- Corner leg on the right side of a stencil printer's frame; heights are from its foot.
- Foot: a castor plate with four holes for M8 on a 40 x 40 square.
- Side beam: its end, 80 wide x 120 high with six M8 threads at 40 pitch, meets the leg's lengthwise face, centred at 625.
- Cross rail: its end, 80 x 80 with four M8 threads at 40 pitch, meets the inner face, centred at 565. A brace below it needs an M8 fixing at 255.
- Guard arms: two 40 x 40 ends, one M8 thread each, on the outer face at 645 and 1,405, 20 mm off centre toward the side beam.
- Top: a rail lies across it at 1,450.
- Load: 2.5 kN down, or 5 kN if the floor leaves the machine on two legs.
- Dry hall; two a year.

Nearly everything on this leg is a bolted joint on a 40 mm grid, so I take 80 x 80 slotted profile and saw it to 1,450 mm. Two legs a year would not repay a welded post with machined pads.

The neighbours' screws stand in their own ends, with the heads in the leg's slots. Twelve 7 mm holes let a hex key through to them: six for the side beam, four for the cross rail and two for the guard arms. The brace needs no hole, as its nut slides in a slot.

All four cores are tapped M8 at both ends, for the castor plate and the top rail. Strength is no issue: 5,000 N on about 2,000 mm² is 2.5 MPa.

The part in build123d (millimetres):

```python
"""Right leg."""

import math
from collections import namedtuple
from build123d import *

X, Y, Z = Vector(1, 0, 0), Vector(0, 1, 0), Vector(0, 0, 1)
SIDES = (-1, 1)
CELL, CORNER_R, CORE_BORE, CORE_TAP, ACCESS = 40, 4, 6.8, 20, 7
LIP = 4.5
SLOT_DEPTH = 12.2
SLOT_HALF = ((4.1, 0), (4.1, LIP), (10, LIP), (10, 8), (5.8, SLOT_DEPTH))  # (along the face, depth)
VOID_HALF = ((7.8, 27.8), (7.8, 13.3), (12.2, 8.9), (12.2, 2.5))
CORNER_VOID, CORNER_VOID_IN = 5, 5.2
PAVER_H = 45
PAVER_LAYERS = 3
CASTOR_H = 125
CASTOR_PLATE = (110, 100, 15)
LEG_L = 1450
LEG_Z = PAVER_LAYERS * PAVER_H + CASTOR_H + CASTOR_PLATE[2]
DECK_Z = 880  # top of the cross rails
BEAM_Z = DECK_Z + CELL / 2
GUARD_FOOT = 900
GUARD_POST_L = 760
GUARD_TOP = GUARD_FOOT + GUARD_POST_L
GUARD_ARM_ZS = (GUARD_FOOT + CELL / 2, GUARD_TOP + CELL / 2)
Bar = namedtuple("Bar", "cols rows length tapped holes", defaults=((), ()))
PAIR, TRIO, BOTH = (-CELL / 2, CELL / 2), (-CELL, 0, CELL), (0, 1)
LEFT_LEG = Bar(2, 2, LEG_L, BOTH, [("y", u, BEAM_Z + v - LEG_Z, ACCESS) for u in PAIR for v in TRIO] + [("x", u, DECK_Z - CELL + v - LEG_Z, ACCESS) for u in PAIR for v in PAIR])
RIGHT_LEG = LEFT_LEG._replace(holes=LEFT_LEG.holes + [("x", CELL / 2, z - LEG_Z, ACCESS) for z in GUARD_ARM_ZS])


def at(point, z=Z, x=None):
    """A place whose z axis points along z, and whose x axis along x."""
    return Plane(point, x_dir=x, z_dir=z).location


def grid(across, along, z=0):
    return [(u * across / 2, v * along / 2, z) for u in SIDES for v in SIDES]


def boss(d, points, way, length, mode=Mode.ADD):
    with Locations(*[at(p, way) for p in points]):
        Cylinder(d / 2, length, align=(Align.CENTER, Align.CENTER, Align.MIN), mode=mode)


def drill(d, points, way, depth):
    boss(d, points, way, depth, Mode.SUBTRACT)


def cores(bar):
    return [(CELL * (i - (bar.cols - 1) / 2), CELL * (j - (bar.rows - 1) / 2)) for i in range(bar.cols) for j in range(bar.rows)]


def slotted_section(bar):
    """The slotted outline, anticlockwise, and the outlines of its voids."""
    outline, bays = [], []
    for (nx, ny), deep, cells in (((1, 0), bar.cols, bar.rows), ((0, 1), bar.rows, bar.cols), ((-1, 0), bar.cols, bar.rows), ((0, -1), bar.rows, bar.cols)):
        def on_face(along, depth):
            out = deep * CELL / 2 - depth
            return nx * out - ny * along, ny * out + nx * along
        slots = [CELL * (k - (cells - 1) / 2) for k in range(cells)]
        for slot in slots:
            outline += [on_face(slot - v, d) for v, d in SLOT_HALF] + [on_face(slot + v, d) for v, d in SLOT_HALF[::-1]]
        outline.append(on_face(cells * CELL / 2, 0))
        half = VOID_HALF[deep == 1:]
        bays += [[on_face(slot + v, d) for v, d in half] + [on_face(slot + CELL - v, d) for v, d in half[::-1]] for slot in slots[:-1]]
    if min(bar.cols, bar.rows) > 1:
        voids = [[p for bay, after in zip(bays, bays[1:] + bays[:1]) for p in (bay[:-1] if math.dist(bay[-1], after[0]) < 0.01 else bay)]]
    else:
        voids = [bays[k] + bays[-1 - k] for k in range(len(bays) // 2)]
    for x, y, _ in grid(bar.cols * CELL - 2 * CORNER_VOID_IN, bar.rows * CELL - 2 * CORNER_VOID_IN):
        voids.append([(x + u * CORNER_VOID / 2, y + v * CORNER_VOID / 2) for u, v in ((-1, -1), (1, -1), (1, 1), (-1, 1))])
    return outline, voids


def cross_hole(bar, hole):
    """Where a cross hole enters, its direction and its depth."""
    axis, offset, along, _, *depth = hole
    if axis == "x":
        return (bar.cols * CELL / 2, offset, along), -X, min([bar.cols * CELL, *depth])
    return (offset, bar.rows * CELL / 2, along), -Y, min([bar.rows * CELL, *depth])


bar = RIGHT_LEG

outline, voids = slotted_section(bar)
with BuildPart() as cut:
    with BuildSketch():
        Polygon(*outline, align=None)
        RectangleRounded(bar.cols * CELL, bar.rows * CELL, CORNER_R, mode=Mode.INTERSECT)
        for void in voids:
            Polygon(*void, align=None, mode=Mode.SUBTRACT)
        with Locations(*cores(bar)):
            Circle(CORE_BORE / 2, mode=Mode.SUBTRACT)
    extrude(amount=bar.length)
    for end in bar.tapped:
        drill(8, [(x, y, end * bar.length) for x, y in cores(bar)], -Z if end else Z, CORE_TAP)
    for kind in sorted({(hole[0], hole[3]) for hole in bar.holes}):
        alike = [cross_hole(bar, hole) for hole in bar.holes if (hole[0], hole[3]) == kind]
        drill(kind[1], [mouth for mouth, _, _ in alike], *alike[0][1:])

result = cut.part
```
